A model warship's gun turret turns on this part, round a fixed gun pipe. Datum: the top of the upper bearing, on the upright axis.
- The pipe, 6.35 mm across, stands still and passes right through.
- Two ball bearings, 12 × 21 × 5 mm, lie one under the other below the datum, held by a 1 mm circlip for a 12 mm shaft. Their inner rings are 14.9 mm across.
- A gear wheel of 16 mm bore rests at z = 2; its M3 set screw meets the spindle at z = 12.
- The gun's head rests at z = 46. Its shank, 10 mm across and 12 mm long, goes in from above and is held by an M3 set screw at z = 40.
- Torque: 1.1 N m at most. A barrel and gun house of about 0.15 kg will follow.
- Spray; two a year.

Everything here shares one axis, so I turn it from 6061 bar. That is light, holds threads and stands fresh water.

A 7 mm bore clears the pipe by about 0.3 mm all round. The journal is 12.01 mm, a light press in the bearings, and a groove 11.5 mm across takes the circlip below them. The thinnest wall, at that groove, is still 2.25 mm.

Above the bearings comes a 14.6 mm shoulder, 1 mm high. It touches only the inner ring and lifts the 19 mm flange clear of the outer one. The gear wheel rests on that flange.

The shank above is 15.96 mm, a sliding fit in the wheel. Its flat gives the wheel's set screw a hold: 1.1 N m at 7.5 mm is about 147 N. At the top, a counterbore of 10.1 mm, 13 mm deep, takes the gun head's shank, so the head seats on the rim and not on the bottom.

The model, in FreeCAD:

```python
"""Spindle. It turns round the riser and carries the cannon's head."""

import FreeCAD as App
import Part
from FreeCAD import Vector

TRAIN_Z = 106
TRAIN_W = 6
TRAIN_HUB = 31
FRAME_Z = 86
HOUSING_H = 18
RACE_BORE = 12
RACE_W = 5
RACE_JOURNAL = RACE_BORE + 0.01
SPINDLE_D, SPINDLE_BORE = 16, 7
HEAD_SHANK_D = 10
HEAD_SHANK_L = 12
B_HEAD_Z = 150


def with_set_screws(part, *heights):
    """Adds an M3 hole from the bore outward along Y at each height."""
    for z in heights:
        part = part.cut(Part.makeCylinder(1.5, TRAIN_HUB, Vector(0, 0, z), Vector(0, 1, 0)))
    return part


SPINDLE_STEPS = [(RACE_JOURNAL, -2 * RACE_W - 2.6), (RACE_BORE - 0.5, -2 * RACE_W - 1.1), (RACE_JOURNAL, -2 * RACE_W), (14.6, 0), (19, 1),
                 (SPINDLE_D - 0.04, TRAIN_Z - FRAME_Z - HOUSING_H)]  # diameter, and where it begins; z = 0 on the upper bearing
SPINDLE_TOP = B_HEAD_Z - FRAME_Z - HOUSING_H
SPINDLE_FLAT = TRAIN_Z - FRAME_Z - HOUSING_H + TRAIN_W + 4

bottom = SPINDLE_STEPS[0][1]
steps = []
for (d, z0), (_, z1) in zip(SPINDLE_STEPS, SPINDLE_STEPS[1:] + [(0, SPINDLE_TOP)]):
    steps.append(Part.makeCylinder(d / 2, z1 - z0, Vector(0, 0, z0)))
spindle = steps[0].multiFuse(steps[1:]).removeSplitter()

ends = [e for e in spindle.Edges
        if min(abs(e.CenterOfMass.z - bottom), abs(e.CenterOfMass.z - SPINDLE_TOP)) < 0.01]
spindle = spindle.makeChamfer(0.4, ends)

bore = Part.makeCylinder(SPINDLE_BORE / 2, SPINDLE_TOP - bottom + 2, Vector(0, 0, bottom - 1))
counterbore = Part.makeCylinder(HEAD_SHANK_D / 2 + 0.05, HEAD_SHANK_L + 2,
                                Vector(0, 0, SPINDLE_TOP - HEAD_SHANK_L - 1))
spindle = spindle.cut(bore).cut(counterbore)

flat = Part.makeBox(SPINDLE_D, SPINDLE_D, 6,
                    Vector(-SPINDLE_D / 2, SPINDLE_D / 2 - 0.5, SPINDLE_FLAT - 3))
spindle = spindle.cut(flat)

result = with_set_screws(spindle, SPINDLE_TOP - HEAD_SHANK_L / 2)
Part.show(result)
```
